Crank shaft of a fishing reel, carrying its drag. Distances in mm from the inner face of its ball bearing towards the handle.
- Bearing 8 × 16 × 5, at 0 to 5; the shaft must not shift in it.
- Ratchet, 2 thick, from 7.7; hole 15.1 with flats 10.5 apart.
- Gear bush, bore 10.0, at 10.1 to 13.7; it turns on the shaft when the drag slips.
- Drag washers and a sleeve, 14.1 to 38; holes 8.1 with flats 6.1.
- Star nut, M8 × 0.5 left-hand, working between 42.6 and 50.
- Handle washer and arm, 50.6 to 55.4; holes 8.1 with flats 5.1. The handle nut beyond is M5 × 0.5 left-hand, 6.1 deep, and clamps the arm.
- Loads: 1,070 N of squeeze between star nut and ratchet; 17.8 N m from washers to ratchet.
- Salt spray; 10,000 a year.

One bar has to key, centre and clamp everything, so the shaft steps down from a collar to 8 mm and then 5 mm towards the handle, and the parts slide on in order. I turn it from 420 stainless, mill the flats from both sides, harden it to 50 HRC, grind the fits and passivate it.

A 15 mm collar takes the 1,070 N through the ratchet's back. Beyond it the collar has flats 10.4 mm apart, which key the ratchet. The gear's journal is 9.95 mm.

The washers and sleeve sit on 7.94 mm with flats 6 mm apart. Even a plain 6 mm bar inside that section would see 16 × 17,800 / (π × 6³) = 420 MPa in torsion, which the hardened steel stands. The flats themselves are highly pressed.

A 10 mm neck and an E-clip groove hold the bearing from both sides. At the handle the flats narrow to 5 mm, which leaves a shoulder for the washer. They stop 0.3 mm short of the arm's face, so that the nut clamps the arm and not the shaft.

CAD program (FreeCAD, mm):

```python
"""Drive shaft. Z runs along its axis towards the handle; the bearing's inner face, the brief's zero, is at Z 21.3."""

import FreeCAD as App
import Part
from FreeCAD import Vector

PLAY = 0.05
BEARING_W = 5
DRIVE_BEARING_BORE = 8
DRIVE_BEARING = 21.3
RETAINER_SEAT = DRIVE_BEARING + BEARING_W
DRIVE_D = 8
DRIVE_FLATS = 6
JOURNAL_D = 7.94
DRIVE_START, NECK_D, COLLAR_D, COLLAR_START, COLLAR_END, COLLAR_FLATS = 19.35, 10, 15, 27.6, 30.9, 10.4
CLIP_GROOVE_D = 6
CLIP_GROOVE_W = 0.75
HANDLE_FLATS, HANDLE_SHOULDER = 5, 71.9
STUD_D = 5
STUD_RELIEF = (4.3, 0.9)
STUD_START = 76.4
DRIVE_END = 82
RATCHET_START = 29
RATCHET_T = 2
FRICTION_T = 1.2
GEAR_FLOOR = 2
GEAR_BUSH_BORE = 10
GEAR_BUSH_PROUD = 0.8
GEAR_START = RATCHET_START + RATCHET_T + FRICTION_T
GEAR_SEAT_D, GEAR_SEAT_END = GEAR_BUSH_BORE - PLAY, GEAR_START + GEAR_FLOOR + GEAR_BUSH_PROUD
SLEEVE_END = 59.3


def solid(outline):
    """Closes a turned outline, (r, z), along the axis and revolves it."""
    points = [(0, outline[0][1]), *outline, (0, outline[-1][1]), (0, outline[0][1])]
    face = Part.Face(Part.makePolygon([Vector(0, r, z) for r, z in points]))
    return face.revolve(Vector(0, 0, 0), Vector(0, 0, 1), 360)


def cut_flats(shape, d, flats, start, end):
    """Cuts two flats on a round."""
    for y in (flats / 2, -flats / 2 - d):
        shape = shape.cut(Part.makeBox(d + 1, d, end - start, Vector(-(d + 1) / 2, y, start)))
    return shape


stub, neck, collar, stud, (relief_d, relief_w) = DRIVE_BEARING_BORE / 2, NECK_D / 2, COLLAR_D / 2, STUD_D / 2, STUD_RELIEF
groove, groove_start = CLIP_GROOVE_D / 2, DRIVE_BEARING - CLIP_GROOVE_W
gear_seat, journal, drive, relief = GEAR_SEAT_D / 2, JOURNAL_D / 2, DRIVE_D / 2, relief_d / 2

shaft = solid([
    (stub - 0.3, DRIVE_START), (stub, DRIVE_START + 0.3), (stub, groove_start), (groove, groove_start), (groove, DRIVE_BEARING), (stub, DRIVE_BEARING),
    (stub, RETAINER_SEAT), (neck, RETAINER_SEAT), (neck, COLLAR_START), (collar, COLLAR_START), (collar, COLLAR_END),
    (gear_seat, COLLAR_END), (gear_seat, GEAR_SEAT_END),
    (journal, GEAR_SEAT_END), (journal, SLEEVE_END),
    (drive, SLEEVE_END), (drive, STUD_START),
    (relief, STUD_START), (relief, STUD_START + relief_w), (stud, STUD_START + relief_w), (stud, DRIVE_END - 0.3), (stud - 0.3, DRIVE_END),
])
shaft = cut_flats(shaft, COLLAR_D, COLLAR_FLATS, RATCHET_START, COLLAR_END)
shaft = cut_flats(shaft, DRIVE_D, DRIVE_FLATS, GEAR_SEAT_END, HANDLE_SHOULDER)
shaft = cut_flats(shaft, DRIVE_D, HANDLE_FLATS, HANDLE_SHOULDER, STUD_START)

result = shaft
Part.show(result)
```
